Back of a fingertip, for a glove that curls the fingers of stroke patients. One product takes three, so 60,000 are needed a year.

Datum: the top of the cloth under the rear ring of the joint's actuator, x toward the fingertip.

- The rear edge is sewn to the next cloth 14 mm behind the datum, over a width of 25 mm.
- The actuator's axis runs 13 mm above the cloth. It is 26 mm long from ring to ring and bends down by 12° at rest.
- A foot 14 mm wide is stitched on from 1.5 to 18.5 mm ahead of the front ring. Another crosses the rear seam and ends 1.5 mm behind the datum; a sleeve for the finger is sewn along both sides there.
- A pocket for the finger's underside will be cut to follow this part's edge, from the rear ring forward, and overlocked to it.
- The finger is up to 19 mm broad and may reach 25 mm past the front ring.
- The joint bends 0 to 50°. The foot may be pulled back with 17 N.
- Sweat and daily use.

The panel bends at every stroke and carries a stitched foot, so it needs a cloth that stretches but holds thread. I take 2 mm neoprene faced with jersey. It bends one way only, so it can be cut flat on a steel-rule die and curved over the joint in sewing.

It keeps the 25 mm of its rear seam all the way. Under the actuator the cloth lies on the inside of the bend, so 23.3 mm of it spans the 26 mm between the rings. With 14 mm behind and 29 mm ahead, the panel is about 66 mm long.

The front ends in a half circle of 12.5 mm radius, which the overlocking machine can follow without stopping at a corner. It also leaves about 5 mm of cloth between the foot's front corners and the edge, enough for both seams. The 29 mm gives a fingertip at 25 mm room for the pocket's wall.

The model, in build123d:

```python
"""Tip panel."""

import math
from build123d import *

RING_HEIGHT = 13  # axis of the bellows above the cloth
BELLOWS = {"knuckle": (28, 4, 8), "short": (22, 4, 7), "middle": (28, 24, 9), "tip": (26, 12, 8), "thumb": (20, 12, 6)}
ROOT_LENGTH, LINK_LENGTH, SHORT_LENGTH = 36, 22, 16  # brackets, from ring to ring
CLOTH = 2  # neoprene faced with jersey
FINGER_WIDTH, LITTLE_WIDTH, THUMB_WIDTH = 25, 21, 27
FINGERTIP = {FINGER_WIDTH: 29, LITTLE_WIDTH: 24, THUMB_WIDTH: 21}  # from the last ring to the end of the cloth
SEAM = SHORT_LENGTH / 2  # the finger backs are cut as one panel a joint, seamed under the brackets
FINGERS = {
    "index": (53, 40, 12, ROOT_LENGTH, LINK_LENGTH, "knuckle"),
    "middle": (59, 13, 1, ROOT_LENGTH, LINK_LENGTH, "knuckle"),
    "ring": (47, -13, -2, ROOT_LENGTH, LINK_LENGTH, "knuckle"),
    "little": (53, -38, -4.5, LINK_LENGTH, SHORT_LENGTH, "short"),
}
KNUCKLE_SEAM_SIDES = {"index": (-11.5, 12), "middle": (-13, 13), "ring": (-13, 13), "little": (-9, 10.5)}
KNUCKLE_SEAM = 40


def bend_radius(kind):
    span, angle, _ = BELLOWS[kind]
    return span / math.radians(angle)


def bend(kind, share=1.0):
    """From the cloth under a bellows' first ring to the cloth under that share of its length."""
    drop = bend_radius(kind) - RING_HEIGHT
    return Pos(0, 0, -drop) * Rot(Y=BELLOWS[kind][1] * share) * Pos(0, 0, drop)


def cloth_width(name):
    return {"little": LITTLE_WIDTH, "thumb": THUMB_WIDTH}.get(name.split()[0], FINGER_WIDTH)


def panel_cut(name):
    """A panel's bellows, its corners behind the first ring, its length past the second, and whether it ends round."""
    half = cloth_width(name) / 2
    square = lambda length: [(-length, half), (-length, -half)]
    if name in FINGERS:
        x, _, splay, _, link, kind = FINGERS[name]
        turn = math.radians(splay)
        seam = [((KNUCKLE_SEAM - x + y * math.sin(turn)) / math.cos(turn), y) for y in KNUCKLE_SEAM_SIDES[name][::-1]]
        return kind, seam, link - SEAM, False
    return {
        "joint": ("middle", square(SEAM), SEAM, False),
        "tip": ("tip", square(LINK_LENGTH - SEAM), FINGERTIP[FINGER_WIDTH], True),
        "little joint": ("middle", square(SEAM), SEAM, False),
        "little tip": ("tip", square(SHORT_LENGTH - SEAM), FINGERTIP[LITTLE_WIDTH], True),
        "thumb": ("short", square(SEAM), SEAM, False),
        "thumb tip": ("thumb", square(SHORT_LENGTH - SEAM), FINGERTIP[THUMB_WIDTH], True),
    }[name]


name = "tip"

kind, rear, ahead, rounded = panel_cut(name)
half = cloth_width(name) / 2
with BuildPart() as part:
    with BuildSketch():
        Polygon((0, -half), (0, half), *rear, align=None)
    extrude(amount=CLOTH, dir=(0, 0, -1))
    with BuildSketch(Plane.YZ):
        Rectangle(2 * half, CLOTH, align=(Align.CENTER, Align.MAX))
    revolve(axis=Axis((0, 0, RING_HEIGHT - bend_radius(kind)), (0, 1, 0)), revolution_arc=BELLOWS[kind][1])
    with BuildSketch(Plane(bend(kind))):
        Rectangle(ahead - half * rounded, 2 * half, align=(Align.MIN, Align.CENTER))
        if rounded:
            with Locations((ahead - half, 0)):
                Circle(half)
    extrude(amount=-CLOTH)

result = part.part
```
